Between the filter-drier and the evaporator of a 250 W refrigerator, something must throttle the liquid R134a. There is to be no valve and nothing that moves. Datum: the mouth of the drier's socket, in mm, with x to the right, y forward and z up.
- The drier's socket faces rearward, for 2 mm tube, and is 9 mm deep.
- The evaporator's end faces down at x -37, y -30. A plug in it has an upright 2.1 mm bore that ends at z 122.5.
- Both joints are brazed, and braze must not get into the flow passage.
- The base's floor is at z -22. A hot line crosses above, with its underside at z 53.5.
- Pressure: up to 20.7 bar at the inlet.
- After a stop, the pressures must equalise through it.
- Yearly quantity: 1,500.

A long, fine bore throttles by friction alone, and it stays open after a stop, so the pressures even out. I take copper tube of 2 mm outside and 0.8 mm bore, about 1.8 m long. Bore and length are estimates, and the length will need tuning on the first units.

That length has to fit between floor and hot line, so it is wound into a coil 36 mm across, lying on its side. Its 15.25 turns advance 37 mm, just the sideways distance from drier to evaporator. The odd quarter turns the tube from level to upright. Both ends therefore leave the coil straight towards their sockets, with no further bends. The turns lie about 0.4 mm apart.

Each tip stands 6 mm past the end of its brazed fit. Molten braze creeps along the narrow gap and stops where that gap ends, well short of the 0.8 mm bore. The 0.6 mm wall sees only 2.07 x 0.8 / 1.2 = 1.4 MPa on average. It is thick for so fine a bore, so the stress peaks at the inside, at 2.07 x (1² + 0.4²) / (1² - 0.4²) = 2.9 MPa, still little for copper.

CAD program (FreeCAD, mm):

```python
"""Capillary. The origin lies on the coil's axis at the drier's end, at (0, -13, 17) from the brief's datum; here x points down, y rearward and z to the left."""

import FreeCAD as App
import Part
from FreeCAD import Vector

ROWS = 8
ROW_PITCH = 25
CONDENSER_Z = 121
ROW_Z = [CONDENSER_Z + ROW_PITCH * (i - (ROWS - 1) / 2) for i in range(ROWS)]
LAP = 6
LINE_X = 104
COIL_X = 67
LEG_Y = 272
LEG_Z = 150
CAPILLARY_R = 17
CAPILLARY_TURNS = 15.25
DRIER_Y = 302
DRIER_SOCKET = 9
CAPILLARY_IN, CAPILLARY_OUT = DRIER_Y + DRIER_SOCKET + LAP - LEG_Y - CAPILLARY_R, LEG_Z + 2 * LAP - ROW_Z[0] - CAPILLARY_R  # both tips stand clear of the braze
CAPILLARY = (2, 0.6, CAPILLARY_R, (LINE_X - COIL_X) / CAPILLARY_TURNS, CAPILLARY_TURNS, CAPILLARY_IN, CAPILLARY_OUT)
FORE = Vector(0, 1, 0)
UP = Vector(0, 0, 1)


def coiled(d, thickness, r, pitch, turns, lead_in, lead_out):
    """A right-handed coil about z that starts at (r, 0, 0), with straight ends."""
    outer, inner = [Part.Wire([Part.Circle(Vector(r, 0, 0), FORE, radius).toShape()]) for radius in (d / 2, d / 2 - thickness)]
    section = Part.makeFace([outer, inner], "Part::FaceMakerBullseye")
    helix = Part.Wire(Part.makeHelix(pitch, pitch / 4, r).Edges)
    quarter = helix.makePipeShell([outer], True, True).cut(helix.makePipeShell([inner], True, True))
    coil = [quarter.rotated(Vector(), UP, 90 * i).translated(UP * (i * pitch / 4)) for i in range(int(4 * turns))]
    start = section.extrude(FORE * -lead_in)
    end = section.extrude(FORE * lead_out).rotated(Vector(), UP, 360 * turns).translated(UP * (turns * pitch))
    return coil[0].multiFuse(coil[1:] + [start, end])


result = coiled(*CAPILLARY)
Part.show(result)
```
